- Connects the earth jaw of a plug-on tap-off box to the earth cable, and bonds the chassis on the way. It carries current only in an earth fault: size it for 50 kA, until the box's 630 A fuses clear.
- Datum: earth jaw centre; distances left and down.
- Jaw: two fingers, 32 mm wide, 10 mm apart at the root, on two M6 bolts 10 mm in front of and behind the centre. It meets its tab before all others, so it must not give way under the tab's push, about 65 N toward the door (estimate).
- Two brass posts, M6, on the steel chassis at 150 and 423 mm left, 65 mm down. Their tops lie 20 mm behind the jaw bolts' centre.
- Cable: a DIN 46235 lug on an M12 bolt that points up, 436 mm left, 65 mm down.
- Housing bond: an M5 lug from the door side, 170 mm left.
- Slotted plastic wall at 38 to 42 mm, slot 12.2 mm.
- The neutral runs 42 mm above and turns down at 45 degrees from 54 mm left. A 10 mm steel shaft stands 235 mm left, 47 mm down.
- 500 a year.

The link spans nearly half a metre on two posts, and its jaw hangs 150 mm beyond the nearer one. I set a 40 x 10 mm copper bar on edge. Against the tab's push it is 4² = 16 times as stiff as the same bar laid flat, so the jaw keeps its lead. In an earth fault the section sees 50 000 / 400 = 125 A/mm². Bare copper that may heat from 65 to 200 °C stands about 138 A/mm² for one second, so the bar lasts (138 / 125)² = 1.2 s. The fuses clear a fault of that size within 0.01 s.

The force of such a fault is still open. The fuses let through a peak of about 55 kA (estimate), and the nearest phase, L3, runs 109 mm above for most of the way. That gives 0.2 x 55² / 109 = 5.6 N/mm, or about 2.6 kN downward over the bar's 472 mm. It acts 20 mm in front of the tops of two M6 posts, and no sum here shows that they hold. A short-circuit test of the box at 50 kA, from L3 to earth, must show it before release.

Two 45 degree bends, with an inside radius of 15 mm, take it 65 mm down. They start level with the neutral's, so the slopes run parallel, 19.7 mm apart. Further left the bar passes the steel shaft with 8 mm to spare.

The cable needs no separate terminal. Its lug lies flat on the bar's upper side, over a 13.5 mm hole 20 mm from the end.

The rear edge has an M6 thread for each post and the front edge an M5 for the housing bond, all 16 mm deep. The copper is tinned and otherwise bare: it sits at earth potential, and its posts have to conduct into the chassis.

The model, in OpenSCAD:

```openscad
// Earth link. x runs right, y up and z toward the door; the earth jaw's centre is at [290, -84, 0].

$fn = 96;
eps = 0.01;

M6_HOLE = 6.6;
BAR_H = 40;
BAR_T = 10;
BAR_R = 15;
PLUG_X = 290;
PLUG_PITCH = 42;
CRANK_X = 236;
PLUG_Y = -2 * PLUG_PITCH;
EARTH_Y = -149;
BAR_END = -166;
TERMINAL_D = 13.5;
POST_IN = 33;
TAP_DEPTH = 16;
EARTH_POSTS_X = [BAR_END + POST_IN, 140];
EARTH_TAP_X = 120;
FINGER_W = 32;
JAW_BOLTS = [-10, 10];

// The middle line from the plug jaw, cranked at 45 degrees.
path = [
    [PLUG_X + FINGER_W / 2, PLUG_Y],
    [CRANK_X, PLUG_Y],
    [CRANK_X - abs(EARTH_Y - PLUG_Y), EARTH_Y],
    [BAR_END, EARTH_Y]
];

function heading(p, q) = atan2(q.y - p.y, q.x - p.x);
function left(a) = [-sin(a), cos(a)];
function turn(a, b) = (b - a + 540) % 360 - 180;

// One side of a bent strip, s to the left of its middle line; r is the middle radius.
function side(points, s, r) =
    let (last = len(points) - 1)
    [
        points[0] + s * left(heading(points[0], points[1])),
        for (i = [1 : last - 1])
            let (
                into = heading(points[i - 1], points[i]),
                bend = turn(into, heading(points[i], points[i + 1])),
                setback = r * tan(abs(bend) / 2),
                k = sign(bend),
                centre = points[i] - setback * [cos(into), sin(into)] + k * r * left(into),
                steps = ceil($fn * abs(bend) / 360)
            )
            for (j = [0 : steps])
                centre + (s - k * r) * left(into + bend * j / steps),
        points[last] + s * left(heading(points[last - 1], points[last]))
    ];

module holes(d, places, z = [-300, 300]) {
    for (p = places)
        translate([p.x, p.y, z[0]])
            cylinder(d = d, h = z[1] - z[0]);
}

// A strip bent along its middle line, with inside radius r.
module folded(points, t, width, r) {
    right_side = side(points, -t / 2, r + t / 2);
    linear_extrude(width, center = true)
        polygon(concat(
            side(points, t / 2, r + t / 2),
            [for (i = [len(right_side) - 1 : -1 : 0]) right_side[i]]
        ));
}

difference() {
    folded(path, BAR_T, BAR_H, BAR_R);

    rotate([90, 0, 0]) {
        holes(M6_HOLE, [for (z = JAW_BOLTS) [PLUG_X, z]]);
        holes(TERMINAL_D, [[BAR_END + BAR_H / 2, 0]]);  // DIN 43673 bar end 40
    }

    holes(6, [for (x = EARTH_POSTS_X) [x, EARTH_Y]],
          [-BAR_H / 2 - eps, TAP_DEPTH - BAR_H / 2]);
    holes(5, [[EARTH_TAP_X, EARTH_Y]],
          [BAR_H / 2 - TAP_DEPTH, BAR_H / 2 + eps]);
}
```
